Needed: 600 a year of a part that aims a small range sensor from a robot's head at the floor, 50 degrees below level, so that it finds stairs in time. Heights count from the top of a metal plate about 1.08 m above the floor, and depths inward from the skin's outer face. The skin fills depths 0 to 3 mm at the part's middle, curves inward to both sides on an outer radius of 221 mm, and has a 16 mm hole centred 18 mm up. The plate has two M3 threads, 22 mm apart, at a depth of 31 mm. The sensor is 30 x 14 x 10 mm and weighs 5 g. Its ears have M3 clearance holes 22 mm apart, and its 8 mm eye stands out between them on the mounting side. An error of 1 degree moves the spot on the floor by over 30 mm. The part must not touch the skin.

The load is nothing and the angle is everything, so I bend the bracket from 1.9 mm mild steel, which keeps its shape when it is handled, and zinc plate it.

The foot lies on the plate and points inward, so its two screws can be reached from above. A riser lifts the head, which then leans outward at 40 degrees above level; the sensor on its back looks square to it, 50 degrees down through the skin's hole. The head's tip stops over 1 mm short of the skin.

A 10 mm hole clears the eye. The sensor's screws go into M3 threads in the sheet, nearly four turns, which is enough for 5 g and saves nuts in a tight corner. The width of 34 mm covers the sensor's 30. The errors of both bends add up in the aim, so a gauge must check the head's 40 degrees against the foot, not one bend alone.

The model, in FreeCAD:

```python
"""Lookout bracket. z counts up from the plate's top. y points outward and starts 1 mm outside the skin's outer face, so a depth of 31 mm is y = -32."""

import math
import FreeCAD as App
import Part
from FreeCAD import Vector

GAUGE_14 = 1.9
CLEAR = {3: 3.4, 4: 4.5, 5: 5.5, 6: 6.6}
CLIFF_HOLES = 22
CLIFF_EYE = 10
LOOKOUT_AT = (-14, 31)
LOOKOUT_TILT = 50
LOOKOUT_W, LOOKOUT_LEG, LOOKOUT_SCREW = 34, -22, -32
SIDES = (1, -1)


def polar(radius, angle):
    return Vector(0, radius * math.cos(math.radians(angle)), radius * math.sin(math.radians(angle)))


def rounded(corners):
    """A face from corners (point, radius)."""
    points, turns = [p for p, radius in corners], []
    for a, (b, radius), c in zip(points[-1:] + points, corners, points[1:] + points):
        if radius:
            u, v = (a - b).normalize(), (c - b).normalize()
            half = u.getAngle(v) / 2
            reach = radius / math.tan(half)
            turns.append([b + u * reach, b + (u + v).normalize() * (radius / math.sin(half) - radius), b + v * reach])
        else:
            turns.append([b])
    edges = []
    for turn, following in zip(turns, turns[1:] + turns):
        if len(turn) > 1:
            edges.append(Part.Arc(*turn).toShape())
        edges.append(Part.LineSegment(turn[-1], following[0]).toShape())
    return Part.Face(Part.Wire(edges))


def strip(points, thick):
    """The section of sheet bent along a centre line in the YZ plane, with its thickness as inside radius."""
    sides = []
    ways = [(b - a).normalize() for a, b in zip(points, points[1:])]
    for s in SIDES:
        side = []
        for i, (p, u, v) in enumerate(zip(points, ways[:1] + ways, ways + ways[-1:])):
            q = p + Vector(1, 0, 0).cross(u + v) * (s * thick / 2 / (1 + u.dot(v)))
            if i in (0, len(points) - 1):
                radius = 0
            else:
                radius = 2 * thick if s * u.cross(v).x < 0 else thick
            side.append((q, radius))
        sides += side[::-s]
    return rounded(sides)


# a cliff sensor on the back of its bracket
LOOKOUT = App.Placement(Vector(0, *LOOKOUT_AT), App.Rotation(Vector(1, 0, 0), 90 - LOOKOUT_TILT))

t, slant = GAUGE_14, polar(1, 90 - LOOKOUT_TILT)
middle = Vector(0, *LOOKOUT_AT) + polar(t / 2, -LOOKOUT_TILT)
knee = middle - slant * ((middle.y - LOOKOUT_LEG) / slant.y)

section = strip([Vector(0, LOOKOUT_SCREW - 6, t / 2), Vector(0, LOOKOUT_LEG, t / 2), knee, middle + slant * 9], t)
section.translate(Vector(-LOOKOUT_W / 2, 0, 0))
bracket = section.extrude(Vector(LOOKOUT_W, 0, 0))

holes = [Part.makeCylinder(CLIFF_EYE / 2, t + 2, Vector(0, 0, -t - 1)).transformed(LOOKOUT.toMatrix())]
for s in SIDES:
    x = s * CLIFF_HOLES / 2
    holes.append(Part.makeCylinder(3 / 2, t + 2, Vector(x, 0, -t - 1)).transformed(LOOKOUT.toMatrix()))
    holes.append(Part.makeCylinder(CLEAR[3] / 2, t + 2, Vector(x, LOOKOUT_SCREW, -1)))

result = bracket.cut(holes)
Part.show(result)
```
